On the lid of a toy's small water tank, a 16 mm piezo disc makes mist, and this part holds it in place. The lid's top and the disc's middle are the datum. The lid has a round seat, 3.4 mm deep, 18.4 mm wide at its floor and 18.7 mm at its mouth. In it lie a silicone gasket, the 0.7 mm disc and a second gasket; each gasket is 1.3 mm thick, 18.2 mm outside and 13.4 mm inside, and wants 0.25 mm of squeeze. The disc must stay free to vibrate. Two 2.3 mm screws fit the lid 12.3 mm to either side. Two 0.7 mm leads rise from the disc 5.8 mm ahead of its middle, just inside the gasket's bore, to a port in a wall 11.9 mm ahead of the middle; the port is 6.2 mm wide and spans 4.5 to 9.5 mm above the lid. Leads and port need cover from splashes and fingers. The part comes off by hand tools for cleaning. 100,000 a year.

The disc works only if nothing hard touches it, so a ring under the plate reaches 0.6 mm into the seat and presses on the upper gasket alone. The 2.8 mm left holds the disc and two gaskets at 1.05 mm each, the squeeze asked for. Mist leaves through a nozzle that opens upward from 4.6 mm.

A hood with 1.2 mm walls covers the leads from the disc to the port. Its front flange rises to 10.4 mm and is 8 mm wide at the top and 13 mm at the foot, so it overlaps the port on both sides and steadies the hood on the lid. The back of the hood leans away from the mist.

The part stands at least 0.2 mm clear of the wall, so with two screws out it lifts straight off. Plate, ring, nozzle and hood all draw in one direction, which makes it a simple ABS moulding with a 1.3 mm plate.

The part in FreeCAD (millimetres):

```python
"""Retainer."""

import math
import FreeCAD as App
import Part
from FreeCAD import Vector

WALL = 1.3
SHELL = 1.2  # walls of the hood and its flange
RIB_DRAFT = 0.6
GAP = 0.1
CLEAR_D = 2.5
TANK_FRONT = 35
LEAD_WAY, HOOD_SIDE = (3, 5.2), (3, 9, 9.2)  # under the retainer's hood: width, and start from the disc's middle; knee height, top from the disc's middle, and top height
HOOD_FLANGE = (8, 13)  # it covers the port, and its foot steadies the hood on the lid: widths at top and foot
DISC_Y = 46.8
DISC_T = 0.7
GASKET_D, GASKET_BORE, GASKET_T, GASKET_SQUEEZE, SEAT_DEPTH = 18.2, 13.4, 1.3, 0.25, 3.4  # one below the disc's rim and one above
RETAINER_SCREW = 12.3


def slope(angle):
    return math.tan(math.radians(angle))


def outline(corners):
    """A face through corners, which are 3D points."""
    return Part.Face(Part.makePolygon(corners + corners[:1]))


def pin(d, z0, z1):
    return Part.makeCylinder(d / 2, abs(z1 - z0), Vector(0, 0, min(z0, z1)))


def boss(d, tip, root, draft=RIB_DRAFT):
    """A boss or core pin: d across at its tip, thicker toward its root."""
    height = abs(root - tip)
    return Part.makeCone(d / 2 + height * slope(draft), d / 2, height, Vector(0, 0, root), Vector(0, 0, tip - root))


def rib(x, y, tip, root, draft=RIB_DRAFT):
    """A rib that spans x and y (from, to) at its tip, thicker toward its root."""
    (x0, x1), (y0, y1) = sorted(x), sorted(y)
    wires = []
    for z, more in ((root, abs(root - tip) * slope(draft)), (tip, 0)):
        corners = [
            Vector(x0 - more, y0 - more, z),
            Vector(x1 + more, y0 - more, z),
            Vector(x1 + more, y1 + more, z),
            Vector(x0 - more, y1 + more, z),
        ]
        wires.append(Part.makePolygon(corners + corners[:1]))
    return Part.makeLoft(wires, True, True)


def about(size):
    return -size / 2, size / 2


DISC_Z = GASKET_T - GASKET_SQUEEZE - SEAT_DEPTH
HOOD_FRONT = TANK_FRONT + 3 * GAP - DISC_Y


def lead_hood(more, front, root):
    """The way of the disc's leads up to the port in the wall, grown by more; its back leans away from the plume."""
    (width, start), (knee, back, top) = LEAD_WAY, HOOD_SIDE
    side = outline([
        Vector(-6, more - start, root),
        Vector(-6, more - start - knee * slope(2), knee + more / 2),
        Vector(-6, more / 2 - back, top + more),
        Vector(-6, front - 1, top + more),
        Vector(-6, front - 1, root),
    ])
    return side.extrude(Vector(12, 0, 0)).common(rib(about(width + 2 * more), (front, 0), top + more, root))


def lead_room():
    return lead_hood(0, HOOD_FRONT - 2, -1)


ring = DISC_Z + DISC_T + GASKET_T - GASKET_SQUEEZE  # it presses on the upper gasket, and nowhere on the disc
top, (narrow, wide) = HOOD_SIDE[2] + SHELL, HOOD_FLANGE

front_view = outline([
    Vector(narrow / 2, 0, top),
    Vector(wide / 2, 0, 0),
    Vector(-wide / 2, 0, 0),
    Vector(-narrow / 2, 0, top),
]).extrude(Vector(0, -20, 0))
front_view = front_view.makeFillet(1, [e for e in front_view.Edges if abs(e.Length - 20) < 1e-6])
flange = rib(about(wide), (HOOD_FRONT, HOOD_FRONT + SHELL), top, 0).common(front_view)

foot_depth = 2 * GAP - HOOD_FRONT
foot = Part.makeBox(wide + 1, foot_depth, WALL, Vector(-(wide + 1) / 2, -foot_depth, 0))
foot = foot.makeFillet(1, [e for e in foot.Edges if abs(e.Length - WALL) < 1e-6])

plate = Part.makeCylinder(GASKET_D / 2 + 1.2, WALL).multiFuse([
    Part.makeBox(2 * RETAINER_SCREW, 6.4, WALL, Vector(-RETAINER_SCREW, -3.2, 0)),
    Part.makeCylinder(3.2, WALL, Vector(-RETAINER_SCREW, 0, 0)),
    Part.makeCylinder(3.2, WALL, Vector(RETAINER_SCREW, 0, 0)),
    foot,
]).removeSplitter()

gasket_ring = Part.makeCone(GASKET_D / 2 - 0.2, GASKET_D / 2 + 0.1, -ring, Vector(0, 0, ring))
gasket_ring = gasket_ring.cut(Part.makeCone(GASKET_BORE / 2 + 0.1, GASKET_BORE / 2, -ring, Vector(0, 0, ring)))

retainer = plate.fuse(lead_hood(SHELL, HOOD_FRONT, 0)).fuse(flange).removeSplitter()
retainer = retainer.fuse(gasket_ring)
retainer = retainer.fuse(boss(7.4, WALL + 1.5, WALL, 15))
retainer = retainer.fuse(rib(about(LEAD_WAY[0] + SHELL), (-LEAD_WAY[1], 0), WALL + 1.5, WALL))  # it ties the hood to the nozzle
retainer = retainer.removeSplitter()
retainer = retainer.cut(boss(4.6, 0, WALL + 1.5, 8))
retainer = retainer.cut(lead_room())
for x in (-RETAINER_SCREW, RETAINER_SCREW):
    retainer = retainer.cut(pin(CLEAR_D, 0, WALL).translated(Vector(x, 0, 0)))

result = retainer.removeSplitter()
Part.show(result)
```
